Rubber suction cups must be changed by hand on a vacuum stem. This piece joins them to the stem's rod. Heights are from the cup's top face.

- Rod: a gasket face at +9 mm, 7.8 mm across, with an M5 x 0.8 stud reaching 6.5 mm down from it. Tightening torque is 0.8 N m.
- Cup socket: 5.5 mm seat bore, then an undercut of 8 mm diameter from -5.6 mm. The undercut narrows to 5.2 mm at -7.8 mm, above a 4 mm air hole.
- A locking ring with a 9.6 mm bore must pass over the whole piece from below.
- A 2.5 mm hexagon key must pass through to the rod.
- Air passage: 2 mm clear.
- Pull from the cup: up to 39.6 N. The joint must be airtight without glue.
- Surroundings: traces of oil, indoors.
- Output: 20,000 a year.

The cup has to go on by hand yet stay on under 39.6 N, so the lower end is a barb. A 6 mm shank stretches the 5.5 mm seat by 9% and seals there. Below it, a 7.8 mm head leaves a 0.9 mm ledge under the rubber; pull tests must show that this holds. The head tapers to 5.2 mm to open the bore gradually, and 0.3 mm radii at its widest part keep it from cutting the rubber.

The upper end is a hexagon, 8 mm across flats, for a spanner. Its corners are turned to 8.8 mm, so the ring passes with 0.4 mm a side. The M5 thread is 7.7 mm deep for the 6.5 mm stud.

A 3.1 mm bore runs through. The key measures 2.89 mm across its corners, so it sets this bore, not the air.

Hexagon brass bar gives the flats without milling. The piece is drilled and tapped from above, then the barb is turned. It is nickel plated.

CAD program (CadQuery, mm):

```python
"""Adapter."""

from math import radians, tan
import cadquery as cq

EDGE_BREAK = 0.2
DRILL_POINT = 118
HEX_CHAMFER = 30  # degrees from the end face
M5 = 5
M5_DRILL = 4.2
ADAPTER_AF, ADAPTER_CORNERS, ADAPTER_H = 8, 8.8, 9
ADAPTER_FACE = ADAPTER_AF - EDGE_BREAK
ADAPTER_TAP_L, ADAPTER_DRILL_L = 7.7, 8.9
ADAPTER_BORE = 3.1  # passes the air, and the key on its way to the rod
SHANK_D, SHANK_L = 6, 5.6
HEAD_D, HEAD_TIP, HEAD_L, HEAD_LAND, HEAD_R = 7.8, 5.2, 2.2, 0.8, 0.3  # barbed head


def hex_chamfer(corners, face):
    """Length of the chamfer from a hexagon's end face to its corners."""
    return (corners - face) / 2 * tan(radians(HEX_CHAMFER))


def revolved(*corners):
    """Solid turned about Z from a half section through corners (radius, z)."""
    return cq.Workplane("XZ").polyline(corners).close().revolve(360, (0, 0, 0), (0, 1, 0))


def drill(d, mouth, end):
    """Hole drilled down between two heights, with the drill's point beyond its end."""
    point = d / 2 / tan(radians(DRILL_POINT / 2))
    return revolved((0, mouth), (d / 2, mouth), (d / 2, end), (0, end - point))


tip = -SHANK_L - HEAD_L
blank = revolved(
    (0, 0), (ADAPTER_FACE / 2, 0), (ADAPTER_CORNERS / 2, (ADAPTER_CORNERS - ADAPTER_FACE) / 2),
    (ADAPTER_CORNERS / 2, ADAPTER_H - hex_chamfer(ADAPTER_CORNERS, ADAPTER_FACE)),
    (ADAPTER_FACE / 2, ADAPTER_H), (0, ADAPTER_H))
hexagon = cq.Workplane("XY").polygon(6, ADAPTER_AF / cq.Vector(1, 0, 0).dot(
    cq.Vector(3 ** 0.5 / 2, 0.5, 0))).extrude(ADAPTER_H)

# Shank and barbed head, rounded where the rubber passes
barb = revolved(
    (0, 0), (0, tip), (HEAD_TIP / 2, tip), (HEAD_D / 2, -SHANK_L - HEAD_LAND),
    (HEAD_D / 2, -SHANK_L), (SHANK_D / 2, -SHANK_L), (SHANK_D / 2, 0))
barb = barb.edges(cq.selectors.RadiusNthSelector(-1)).fillet(HEAD_R)

# M5 x 0.8 for the rod, and the air passage
adapter = (
    blank.intersect(hexagon)
    .union(barb)
    .cut(drill(M5_DRILL, ADAPTER_H, ADAPTER_H - ADAPTER_DRILL_L))
    .faces(">Z").workplane(origin=(0, 0, ADAPTER_H))
    .cskHole(M5, M5 + 2 * EDGE_BREAK, 90, depth=ADAPTER_TAP_L)
    .faces(">Z").workplane(origin=(0, 0, ADAPTER_H))
    .hole(ADAPTER_BORE)
)

result = adapter
```
